Where each leg of a charcoal grill is screwed on, the bowl's steel wall is only 0.8 mm thick, and the leg brings a moment of up to 4.1 N·m. This part goes inside, under the heads of the two M4 screws, and also holds up the charcoal pan. The datum is the centre of the flat inner face, 49 mm across, which slopes at 40° to the horizontal, rising outward, 95.9 mm from the bowl's axis. One screw is at the datum and the other 9 mm down the slope. The pan's flat ledge lies level, 26.3 mm above the datum, between 107 and 113 mm from the axis, and has a well inside it that needs centring. Pan and coals weigh about 10 N and glow at 600 °C. There are three in a grill: 60,000 a year.

Spreading the moment and holding the pan happen in the same place, so one folded piece does both. It is 1.5 mm stainless 304 from a progressive die and needs no paint beside the fire.

The plate is 36 mm wide and reaches 20 mm down the slope and 17 mm up it, so it covers most of the flat face. The two lower corners are rounded to 12 mm; square ones would run off the flat onto the curved wall. Two 4.5 mm holes take the screws.

At its upper end the sheet is folded by 50°, which on this slope makes it stand vertical. The post is 15.4 mm high from the knee, and its top edge meets the pan's ledge 107.4 to 108.9 mm from the axis. It keeps the full 36 mm width, because the ends of the posts set how far aside the coals can lie before the pan tips. Its inner face also guides the pan's well. The fold has an inside radius of one thickness.

The model, in CadQuery:

```python
"""Leg doubler. It spreads the leg's moment over the bowl's wall; its end stands up as a post for the fire pan."""

from math import cos, radians, sin, tan
import cadquery as cq

SHELL_R, BOWL_Z = 152, 285
BOWL_T = 0.8
LEG_SEAT_R = SHELL_R - 2
M4_CLEAR = 4.5
LEG_SEAT = 40  # degrees from the bottom of the bowl
LEG_SCREWS = (0, 9)
DOUBLER_W, DOUBLER_T, DOUBLER_LOW, DOUBLER_KNEE, DOUBLER_CORNER = 36, 1.5, 20, 17, 12  # inside each leg's seat
PAN_Z = 197


def polar(length, angle):
    return cq.Vector(length * cos(radians(angle)), length * sin(radians(angle)))


def seat(azimuth, from_top):
    """On a shell: the origin at its centre, z out through the wall."""
    return cq.Location((0, 0, 0), (0, 0, 1), azimuth) * cq.Location((0, 0, 0), (0, 1, 0), from_top)


LEG_FLANGE = cq.Location((0, 0, BOWL_Z)) * seat(0, 180 - LEG_SEAT) * cq.Location((0, 0, LEG_SEAT_R))
DOUBLER = cq.Location((0, 0, -BOWL_T), (1, 0, 0), 180) * cq.Location((0, 0, 0), (0, 0, 1), 90)  # from a leg's seat: y up the wall, z into the bowl
POST_ANGLE = 90 - LEG_SEAT
POST_H = PAN_Z - (LEG_FLANGE * DOUBLER * cq.Location((0, DOUBLER_KNEE, 0))).toTuple()[0][2]

knee = cq.Vector(DOUBLER_KNEE, 0)
inner_knee = knee + cq.Vector(-DOUBLER_T * tan(radians(POST_ANGLE / 2)), DOUBLER_T)
post_end = knee + polar(POST_H, POST_ANGLE)

doubler = (
    cq.Workplane("YZ")
    .polyline([
        (-DOUBLER_LOW, 0),
        knee,
        post_end,
        post_end + polar(DOUBLER_T, POST_ANGLE + 90),
        inner_knee,
        (-DOUBLER_LOW, DOUBLER_T),
    ])
    .close()
    .extrude(DOUBLER_W / 2, both=True)
    # the bend: one centre for both faces of the sheet
    .edges(cq.selectors.NearestToPointSelector((0, knee.x, knee.y)))
    .fillet(2 * DOUBLER_T)
    .edges(cq.selectors.NearestToPointSelector((0, inner_knee.x, inner_knee.y)))
    .fillet(DOUBLER_T)
    .edges("|Z")
    .fillet(DOUBLER_CORNER)
)
screws = (
    cq.Workplane("XY")
    .pushPoints([(0, -y) for y in LEG_SCREWS])
    .circle(M4_CLEAR / 2)
    .extrude(DOUBLER_T, both=True)
)

result = doubler.cut(screws)
```
